- Fixed shaft on which a rehabilitation arm's upper arm and its elbow drive wheel both swing.
- Datum: the arm's middle plane; distances along the shaft, far side positive.
- Carried at both ends in Ø15 recesses whose floors lie at ±67. Each has a Ø5.5 hole, countersunk outside.
- Four ball bearings of 15 mm bore slide on from the ends, centred at -60.5, 13.5, 21.5 and 60.5.
- Worst load, a patient's 80 N sideways push at full reach together with rope pull: 1,610 N at 13.5, opposed by 850 N at -60.5 and 480 N at 21.5.
- The shaft doesn't turn. Dry indoor air.
- 20 a year.

The bearings fix the diameter, so the question is whether a plain Ø15 bar is strong enough over 131 mm between supports. The greatest moment, at the 1,610 N bearing, is about 36 N·m. A solid Ø15 section has a modulus of 331 mm³, which gives 109 MPa. Stainless 303 carries that, turns easily and needs no plating that would upset the fit.

It is turned to Ø14.99 over its whole 134 mm, so all four inner rings slide on by hand from either end. There are no shoulders or grooves to weaken the middle; the parts stacked along it set the bearings' places.

Each end has an M5 thread 13 mm deep for a countersunk screw, which pulls the shaft against the recess floor. The threads lie where bending is small. Chamfers of 0.5 mm lead the bearings on.

The part in CadQuery (millimetres):

```python
"""Shoulder shaft."""

import cadquery as cq

B6802 = (15, 24, 5)
MOTOR_L = 70
ENCODER_L = 22
PLATE_T = 8
PLATE_END = (MOTOR_L + ENCODER_L + PLATE_T) / 2  # from the middle plane to the outer face of the plate that carries a motor on each side; the next line counts from it
SHAFT_END = PLATE_END + 17
PITCH = {2: 0.4, 3: 0.5, 4: 0.7, 5: 0.8, 6: 1}
SHAFT_TAPS = [(5, s * SHAFT_END, -s, 13) for s in (1, -1)]  # diameter, z, way, depth


d = B6802[0] - 0.01
part = cq.Workplane("XY").circle(d / 2).extrude(SHAFT_END, both=True).faces("|Z").edges().chamfer(0.5)

for tap, z, way, depth in SHAFT_TAPS:
    end = cq.Workplane("XY", origin=(0, 0, z))
    thread = end.circle(tap / 2).extrude(way * depth)
    core = end.circle((tap - PITCH[tap]) / 2).extrude(way * (depth + 3 * PITCH[tap]))
    part = part.cut(thread).cut(core)

result = part
```
